In a heating and cooling shaker, an orbiting metal plate stands in an opening of a fixed PC-ABS deck. The gap must be closed against spills. Heights are from the plate's top.
- Plate: 112 × 94 mm, corners 4 mm, with a groove all round, 1.5 mm wide and 2 mm deep, centred at −4.7. Above the groove a lip sticks out 7 mm in front; the part must pass over it.
- Deck: surface at −9; the opening's edge is 11 mm outside the plate.
- Motion: a circle of 1.5 mm radius, up to 3,000 rpm, for 10,000 hours.
- Room: a heat sink below, its top at −11.5, moves with the plate. Farther than 3 mm from the plate, stay below −5.
- Plate at 0 to 105 °C; water and 70% ethanol.
- Liquid should run outward onto the deck.
- 2,000 a year.

EPDM stands the heat, water and ethanol, and a soft 40 Shore A grade follows the orbit with little force. It is compression moulded as one closed ring, so there is no seam to leak.

The wall is 0.9 mm thick. From the plate it drops into a trough, rises over a low ridge and comes down on the deck. These folds add about 8 mm of length to the span, so the 1.5 mm orbit bends the rubber rather than stretching it. The trough keeps about 1 mm from the sink. It also holds up to about 8 ml, which must be wiped out.

A bead 1.8 mm high is squeezed into the 1.5 mm groove. A cable tie round the neck holds it there, resting on a small rib. The outer flange gives about 3.5 mm of bonding width on the deck. Passing the lip stretches the ring by less than 10%.

The part in CadQuery (millimetres):

```python
"""Deck boot. Seals the deck to the orbiting plate. Its trough keeps about the first 8 ml of spills and condensate; the rest runs onto the deck. Its fold has slack for the whole orbit."""

import cadquery as cq

DECK_Z = 115
CARRIER_Z = 55
CHEEK_H = 51.5
SINK_T = 6
SINK_Z = CARRIER_Z + CHEEK_H
MODULE_T = 4
NEST_DEPTH = 0.5
MODULE_Z = SINK_Z + SINK_T - NEST_DEPTH
PLATE_W = 112
PLATE_FRONT = -53
PLATE_REAR = 48
PLATE_T = 8
PLATE_R = 4
LIP_L = 7
BLOCK_Z = MODULE_Z + MODULE_T + PLATE_T
GROOVE_Z = -4.7
GROOVE_DEPTH = 2
BOOT_T, BOOT_BEAD, BOOT_NECK, BOOT_RIB, BOOT_GAP, BOOT_FLANGE = 0.9, 1.8, (1.2, 2.6), 1.8, 11, 3.5
BOOT_FOLD = [(BOOT_T / 2, GROOVE_Z), (7, -10), (10, -6.6), (BOOT_GAP + BOOT_FLANGE, DECK_Z - BLOCK_Z + BOOT_T / 2)]  # where each flat ends, and its height


def plate_outline():
    """The thermal plate under its lip."""
    return (
        cq.Workplane("XY")
        .moveTo(PLATE_W / 2, 0)
        .vLineTo(PLATE_REAR - PLATE_R)
        .tangentArcPoint((-PLATE_R, PLATE_R))
        .hLineTo(-PLATE_W / 2 + PLATE_R)
        .tangentArcPoint((-PLATE_R, -PLATE_R))
        .vLineTo(PLATE_FRONT + LIP_L + PLATE_R)
        .tangentArcPoint((PLATE_R, -PLATE_R))
        .hLineTo(PLATE_W / 2 - PLATE_R)
        .tangentArcPoint((PLATE_R, PLATE_R))
        .close()
    )


starts = [-1, *(end for end, _ in BOOT_FOLD)]
fold_line = cq.Wire.makePolygon(
    [cq.Vector(x, z) for start, (end, z) in zip(starts, BOOT_FOLD) for x in (start, end)]
).fillet(BOOT_T)
fold_section = cq.Sketch().face(fold_line.offset2D(BOOT_T / 2)[0])

section_plane = cq.Workplane("XZ", origin=(PLATE_W / 2, 0, 0))
fold = section_plane.placeSketch(fold_section).sweep(plate_outline())

bead_x = 0.2 - GROOVE_DEPTH
bead_bottom, bead_top = GROOVE_Z - BOOT_BEAD / 2, GROOVE_Z + BOOT_BEAD / 2
neck_bottom, neck_top = GROOVE_Z - BOOT_NECK[1] / 2, GROOVE_Z + BOOT_NECK[1] / 2
rim = (
    cq.Workplane("XZ", origin=(PLATE_W / 2, 0, 0))
    .polyline(
        [
            (bead_x, bead_bottom),
            (bead_x, bead_top),
            (0, bead_top),
            (0, neck_top),
            (BOOT_NECK[0], neck_top),
            (BOOT_NECK[0], neck_bottom),
            (BOOT_RIB, neck_bottom),  # the tie lies on this rib
            (BOOT_RIB, neck_bottom - BOOT_T),
            (0, neck_bottom - BOOT_T),
            (0, bead_bottom),
        ]
    )
    .close()
    .sweep(plate_outline())
)

result = fold.union(rim)
```
